Design the link between a welding robot's shoulder and elbow, whose axes are 600 mm apart. Every kilogram here loads the shoulder motor.

Both gearbox outputs face the link in one plane, our datum. The shoulder's is 128 mm across with eight M12 threads on an 88 mm circle, the elbow's 96 mm with eight M8 on 52. Each has two 8 mm pins, 10 mm proud, at radius 55 and 39, 112.5° either side of the direction from shoulder to elbow, in which each circle also has a thread. Their spacing scatters by about 0.1 mm. Gearbox cases of 160 and 124 mm turn from 5 mm behind the plane, and screw heads begin 37 mm behind it.

Two soft 20 mm stop pins, 80 long, stand at 108 and 515 mm from the shoulder, tips 61 mm behind the plane. They bend at 530 N m, through 17° in a runaway. Both gearboxes are greased through their centres. A conduit's two clamps, with holes 66 mm apart, sit on the outside. A 3 mm groove in the rim beside each axis, square to the link's line, meets its other half on the neighbour at the joint's zero: with the link upright, it lies toward the robot's front at the shoulder and its back at the elbow.

Peak torque is 1,400 N m at the shoulder and 560 at the elbow. 1,200 a year.

Low mass and 1,200 pieces a year point to A356, gravity die cast and treated to T6. The shape is a channel 62 mm deep, open toward the gearboxes, so the mould needs no core for its pockets. Side walls are about 10 mm between the ribs, the outer skin 8. Ribs of 6 mm run across and diagonally, because an open channel twists easily.

At the 133 mm waist the walls and skin give about 4.4 × 10⁶ mm⁴, so even 1,400 N m makes only 1.4 × 10⁶ × 67 / 4.4 × 10⁶ = 21 MPa.

Friction under eight M12 screws carries the torque, and washers 24 and 16 mm across spread their load on the soft casting. At each end one pin fits a hole and the other a slot that points at it, so scatter in their spacing can't jam the joint. The seats round the outputs have 0.3 mm of play and only guide.

The stop pins are pressed 34 mm deep, below pockets 20 mm deep that give them room to bend. At 17° a pin reaches 10 / cos 17° + 20 × tan 17° = 16.6 mm from its axis at the pocket's mouth. A plain 30 mm pocket leaves it 15, so it would strike the rim at about 13°. Each pocket is therefore 34 mm wide over its outer 7 mm, and 30 below, where the pin reaches only 10 / cos 17° + 13 × tan 17° = 14.4 mm. At the elbow the wider mouth leaves 2 mm of wall toward the gearbox case, but that lip carries no load.

The model, in FreeCAD:

```python
"""Upper arm. The origin lies on the shoulder's axis, with X toward the elbow. The datum, the plane of the gearbox outputs, is y = -123, and the gearboxes lie toward +Y."""

import math
import FreeCAD as App
import Part
from FreeCAD import Vector

UPPER_ARM = 600
DRAFT = 2  # degrees, on cast walls
STOCK = 2.5  # on cast faces that are machined
LEAD = 0.8  # lead-in chamfer of seats and spigots
GUIDE_PLAY = 0.3  # on the diameter of a seat that only guides a pilot, where two dowels locate the piece
SLOT_GIVE = 0.5  # each way, along the slot for the second of two dowels
MARK = 3  # width of the zero marks, and of the gauge key that is laid into both halves of one
PITCH = {3: 0.5, 4: 0.7, 5: 0.8, 6: 1, 8: 1.25, 10: 1.5, 12: 1.75, 25: 1.5, 32: 1.5}
CLEAR = {3: 3.4, 4: 4.5, 5: 5.5, 6: 6.6, 8: 9, 10: 11, 12: 13.5}
DRILL_POINT = 140


def across_y(y, way=1, x=0, z=0):
    """A placement whose Z looks along Y, or against it, and whose X stays X."""
    return App.Placement(Vector(x, y, z), App.Rotation(Vector(1, 0, 0), -90 * way))


def polar(radius, angle):
    return radius * math.cos(math.radians(angle)), radius * math.sin(math.radians(angle))


def ring(diameter, count, start=0):
    return tuple(polar(diameter / 2, start + 360 * k / count) for k in range(count))


def grid(xs, ys):
    return tuple((x, y) for x in xs for y in ys)


def spun(plane, angle):
    """The same plane, with its X turned about its normal."""
    return plane * App.Placement(Vector(0, 0, 0), App.Rotation(Vector(0, 0, 1), angle))


def lean(height):
    """How far a drafted wall leans in over that height."""
    return height * math.tan(math.radians(DRAFT))


def placed(plane, cutter, spots=((0, 0),)):
    """Copies of a cutter at those spots of plane."""
    return [cutter.transformed((plane * App.Placement(Vector(x, y, 0), App.Rotation())).toMatrix()) for x, y in spots]


def turned(profile):
    """The solid that a closed (radius, z) profile sweeps about Z."""
    points = [Vector(r, 0, z) for r, z in dict.fromkeys(profile)]
    return Part.Face(Part.makePolygon(points + points[:1])).revolve(Vector(0, 0, 0), Vector(0, 0, 1), 360)


def through_hole(d, depth):
    return Part.makeCylinder(d / 2, depth, Vector(0, 0, -depth))


def blind_hole(d, depth, tapped=False):
    """A tapped or reamed hole, with the drilled one that runs on below it."""
    if tapped:
        drill, drill_depth = d - PITCH[d], depth + 2 * PITCH[d]
    else:
        drill, drill_depth = d - (0.2 if d <= 13 else 0.25), depth + 1
    point = drill / 2 / math.tan(math.radians(DRILL_POINT / 2))
    return turned([(0, 0), (d / 2, 0), (d / 2, -depth), (drill / 2, -depth), (drill / 2, -drill_depth), (0, -drill_depth - point)])


def bore(steps, lead=LEAD):
    """A stepped bore: (diameter, depth) for each step, the widest first."""
    mouth, points, level = steps[0][0] / 2, [], -lead
    for d, depth in steps:
        points += [(d / 2, level), (d / 2, -depth)]
        level = -depth
    return turned([(0, 0), (mouth + lead, 0), *points, (0, level)])


def stadium(x0, x1, radius, z=0):
    return Part.Face(Part.Wire([
        Part.LineSegment(Vector(x0, -radius, z), Vector(x1, -radius, z)).toShape(),
        Part.Arc(Vector(x1, -radius, z), Vector(x1 + radius, 0, z), Vector(x1, radius, z)).toShape(),
        Part.LineSegment(Vector(x1, radius, z), Vector(x0, radius, z)).toShape(),
        Part.Arc(Vector(x0, radius, z), Vector(x0 - radius, 0, z), Vector(x0, -radius, z)).toShape(),
    ]))


def slot(d, depth):
    """A milled slot. It fits a dowel across, and leaves it room along X."""
    return stadium(-SLOT_GIVE, SLOT_GIVE, d / 2, -depth).extrude(Vector(0, 0, depth))


def mark(start, edge, depth=1.5):
    """Half of a joint's zero mark: a groove along X from a round end at start out over the edge at edge."""
    return stadium(start, edge + MARK, MARK / 2, -depth).extrude(Vector(0, 0, depth + 1))


def round_far_edge(shape, height, radius):
    return shape.makeFillet(radius, [e for e in shape.Edges if abs(e.CenterOfMass.z - height) < 0.01])


def cone(plane, diameter, height, edge=0):
    """A drafted boss or core of that diameter at plane, with a rounded far edge."""
    boss = Part.makeCone(diameter / 2, diameter / 2 - lean(height), height)
    if edge:
        boss = round_far_edge(boss, height, edge)
    return boss.transformed(plane.toMatrix())


def drafted(outline, plane, height, edge):
    """A flat outline drawn from plane with draft, with a rounded far edge. outline(wall) is the wire after it has moved in by wall."""
    far = outline(lean(height))
    far.translate(Vector(0, 0, height))
    block = Part.makeLoft([outline(0), far], True, True)
    return round_far_edge(block, height, edge).transformed(plane.toMatrix())


def rounded(corners, radius):
    """A polygon with round corners."""
    points = [Vector(x, y, 0) for x, y in corners]
    arcs = []
    for before, corner, after in zip([points[-1], *points], points, [*points[1:], points[0]]):
        back, on = (before - corner).normalize(), (after - corner).normalize()
        half = back.getAngle(on) / 2
        reach = radius / math.tan(half)
        middle = corner + (back + on).normalize() * (radius / math.sin(half) - radius)
        arcs.append((corner + back * reach, middle, corner + on * reach))
    edges = []
    for arc, following in zip(arcs, [*arcs[1:], arcs[0]]):
        edges += [Part.Arc(*arc).toShape(), Part.LineSegment(arc[2], following[0]).toShape()]
    return Part.Wire(edges)


def inset(corners, wall):
    """The corners of a polygon, counter-clockwise, after each side has moved in by wall."""
    moved = []
    for before, (x, y), after in zip([corners[-1], *corners], corners, [*corners[1:], corners[0]]):
        a, b = math.atan2(y - before[1], x - before[0]), math.atan2(after[1] - y, after[0] - x)
        reach = wall / (1 + math.cos(b - a))
        moved.append((x - reach * (math.sin(a) + math.sin(b)), y + reach * (math.cos(a) + math.cos(b))))
    return moved


def frame(x0, x1, y0, y1):
    return [(x0, y0), (x1, y0), (x1, y1), (x0, y1)]


DOWEL, DOWEL_DEPTH = 8, 11
STOP_PIN, STOP_PIN_LENGTH, STOP_PIN_SUNK = 20, 80, 34
SHOULDER_RING = (12, 14, ring(88, 8))  # screw size, grip, spots
ELBOW_RING = (8, 18, ring(52, 8))
REDUCER_2 = (160, 128)  # diameters of body and carrier
REDUCER_3 = (124, 96)
REDUCER_FACE = 63
HUB_Y = 60
SHOULDER_PIN = 108
ELBOW_PIN = 85
ARM_OUTER, ARM_INNER = -150, -88  # y of its two faces
ARM_BOSS, ARM_TIP, ARM_SWEEP = 100, 79, 2000  # radii of the outline: shoulder, elbow, and the hollow flanks between
ARM_EDGE, ARM_WALL, ARM_RIB = 25, 7, 6
ARM_STATIONS = (108, 174, 252, 330, 408, 486)  # cross ribs, with a diagonal between each two
CARRIER_Y = -HUB_Y - REDUCER_FACE  # both reducers' output faces
ARM_PILOT = 3.5
CLAMP_STATIONS, CLAMP_SPAN = (ARM_STATIONS[1], ARM_STATIONS[-1]), 66
CLAMP_SPOTS = grid(CLAMP_STATIONS, (-CLAMP_SPAN / 2, CLAMP_SPAN / 2))
CLAMP_SIZE, CLAMP_LENGTH, CLAMP_GRIP = 6, 12, 2
PLUG_SINK = (16, 5)
STOP_PINS = [(SHOULDER_PIN, 0), (UPPER_ARM - ELBOW_PIN, 0)]
STOP_PIN_ROOT = -HUB_Y - 2 - STOP_PIN_LENGTH + STOP_PIN_SUNK
STOP_PIN_ROOM = [(34, 7), (30, ARM_INNER - STOP_PIN_ROOT)]  # for the pins to bend in; the wider mouth clears them at 17 degrees
ARM_REDUCERS = ((0, REDUCER_2), (UPPER_ARM, REDUCER_3))
ARM_RINGS = ((0, SHOULDER_RING), (UPPER_ARM, ELBOW_RING))
RING_WASHERS = {12: (13, 24, 2.5), 8: (8.4, 16, 1.6)}  # ISO 7089, 300 HV: with the screws at full torque they press the casting with 200 MPa
SWEEP_X = (UPPER_ARM**2 + (ARM_SWEEP + ARM_BOSS) ** 2 - (ARM_SWEEP + ARM_TIP) ** 2) / (2 * UPPER_ARM)
SWEEP_Z = math.sqrt((ARM_SWEEP + ARM_BOSS) ** 2 - SWEEP_X**2)


def arm_half_width(x):
    return SWEEP_Z - math.sqrt(ARM_SWEEP**2 - (x - SWEEP_X) ** 2)


def arm_outline(wall=0):
    """Two bosses and two hollow arcs that touch both."""
    centre, elbow = Vector(SWEEP_X, SWEEP_Z, 0), Vector(UPPER_ARM, 0, 0)
    low = centre * ((ARM_BOSS - wall) / centre.Length)
    high = elbow + (centre - elbow).normalize() * (ARM_TIP - wall)
    waist = arm_half_width(SWEEP_X) - wall
    low_mirrored, high_mirrored = Vector(low.x, -low.y, 0), Vector(high.x, -high.y, 0)
    return Part.Wire([
        Part.Arc(low, Vector(wall - ARM_BOSS, 0, 0), low_mirrored).toShape(),
        Part.Arc(low_mirrored, Vector(SWEEP_X, -waist, 0), high_mirrored).toShape(),
        Part.Arc(high_mirrored, Vector(UPPER_ARM + ARM_TIP - wall, 0, 0), high).toShape(),
        Part.Arc(high, Vector(SWEEP_X, waist, 0), low).toShape(),
    ])


def upper_arm_casting():
    inner, depth = across_y(ARM_INNER, -1), ARM_INNER - ARM_OUTER
    room = drafted(lambda wall: arm_outline(ARM_WALL + wall), inner, depth - ARM_WALL, ARM_EDGE - ARM_WALL)

    def pocket(corners):
        return drafted(lambda wall: rounded(inset(corners, wall), 7 - wall), inner, depth - ARM_WALL - 1, 3)

    bays = []  # open triangles on the inner side
    for bay, (x0, x1) in enumerate(zip(ARM_STATIONS, ARM_STATIONS[1:])):
        w0, w1 = (arm_half_width(x) - ARM_WALL for x in (x0, x1))
        corners = [(x0, -w0), (x1, -w1), (x1, w1), (x0, w0)]
        for triangle in ((0, 1, 2), (0, 2, 3)) if bay % 2 else ((0, 1, 3), (1, 2, 3)):
            bays.append(pocket(inset([corners[k] for k in triangle], ARM_RIB / 2)))
    for x0, x1 in ((35, ARM_STATIONS[0]), (ARM_STATIONS[-1], UPPER_ARM - 30)):  # the bays round the hubs
        bays.append(pocket(frame(x0 + ARM_RIB / 2, x1 - ARM_RIB / 2, -ARM_BOSS, ARM_BOSS)))
    pockets = Part.makeCompound(bays)
    pockets = pockets.cut([cone(across_y(ARM_OUTER, x=x), body + 24, depth + 1) for x, (body, _) in ARM_REDUCERS])
    pockets = pockets.common(room)
    # the reducers' cases turn in these
    pockets = pockets.fuse([cone(across_y(ARM_INNER, -1, x=x), body + 8, ARM_INNER - CARRIER_Y - ARM_PILOT, 2) for x, (body, _) in ARM_REDUCERS])
    pockets = pockets.cut([cone(across_y(ARM_OUTER, x=x, z=z), 20, 24, 4) for x, z in CLAMP_SPOTS])
    # a cored boss for each stop pin, beside the hub
    pockets = pockets.cut([cone(across_y(ARM_OUTER, x=x), 44, depth + 1) for x, _ in STOP_PINS])
    x0, x1, slant = ARM_STATIONS[-1], UPPER_ARM - ELBOW_PIN, lean(depth + 1)
    pockets = pockets.cut(Part.makeWedge(x0, ARM_OUTER, -17, -17 + slant, x0 + slant, x1, ARM_INNER + 1, 17, 17 - slant, x1 - slant))
    room_d, room_depth = STOP_PIN_ROOM[-1]
    for x, _ in STOP_PINS:
        pockets = pockets.fuse([cone(across_y(ARM_INNER, -1, x), d - 2 * STOCK, deep - STOCK, 2) for d, deep in ((room_d, room_depth), (STOP_PIN, room_depth + STOP_PIN_SUNK))])
    pockets = pockets.removeSplitter()

    arm = drafted(arm_outline, inner, depth, ARM_EDGE)
    arm = arm.cut(pockets)
    return arm.cut([cone(across_y(ARM_OUTER, x=x), *PLUG_SINK) for x, _ in ARM_RINGS])


arm = upper_arm_casting()

for x, (_, carrier) in ARM_REDUCERS:
    arm = arm.cut(placed(across_y(CARRIER_Y + ARM_PILOT, x=x), bore([(carrier + GUIDE_PLAY, ARM_PILOT)])))

for x, (size, grip, spots) in ARM_RINGS:
    _, washer, thickness = RING_WASHERS[size]
    sink = bore([(washer + 1, CARRIER_Y - ARM_OUTER - grip + thickness)], 0)
    arm = arm.cut(placed(across_y(ARM_OUTER, -1, x), sink, spots))
    arm = arm.cut(placed(across_y(CARRIER_Y, x=x), through_hole(CLEAR[size], grip), spots))

# a blind hole for the first dowel, and for the second a slot that points at it
for x, (_, carrier) in ARM_REDUCERS:
    dx, dz = polar(carrier / 2 - 9, 112.5)
    arm = arm.cut(placed(across_y(CARRIER_Y, x=x + dx, z=-dz), blind_hole(DOWEL, DOWEL_DEPTH)))
    arm = arm.cut(placed(spun(across_y(CARRIER_Y, x=x + dx, z=dz), 90), slot(DOWEL, DOWEL_DEPTH)))

# grease inlets
arm = arm.cut(placed(across_y(CARRIER_Y), through_hole(10, CARRIER_Y - ARM_OUTER - PLUG_SINK[1]), [(x, 0) for x, _ in ARM_RINGS]))

clamp_hole = blind_hole(CLAMP_SIZE, CLAMP_LENGTH - CLAMP_GRIP + 2 * PITCH[CLAMP_SIZE], tapped=True)
arm = arm.cut(placed(across_y(ARM_OUTER, -1), clamp_hole, CLAMP_SPOTS))

arm = arm.cut(placed(across_y(ARM_INNER), bore(STOP_PIN_ROOM, 0), STOP_PINS))
arm = arm.cut(placed(across_y(STOP_PIN_ROOT), blind_hole(STOP_PIN, STOP_PIN_SUNK), STOP_PINS))

# zero marks: the arm stands upright, and the forearm lies level
arm = arm.cut(placed(spun(across_y(ARM_INNER), 90), mark(ARM_BOSS - 5, ARM_BOSS)))
arm = arm.cut(placed(spun(across_y(ARM_INNER, x=UPPER_ARM), -90), mark(ARM_TIP - 5, ARM_TIP)))

result = arm.removeSplitter()
Part.show(result)
```
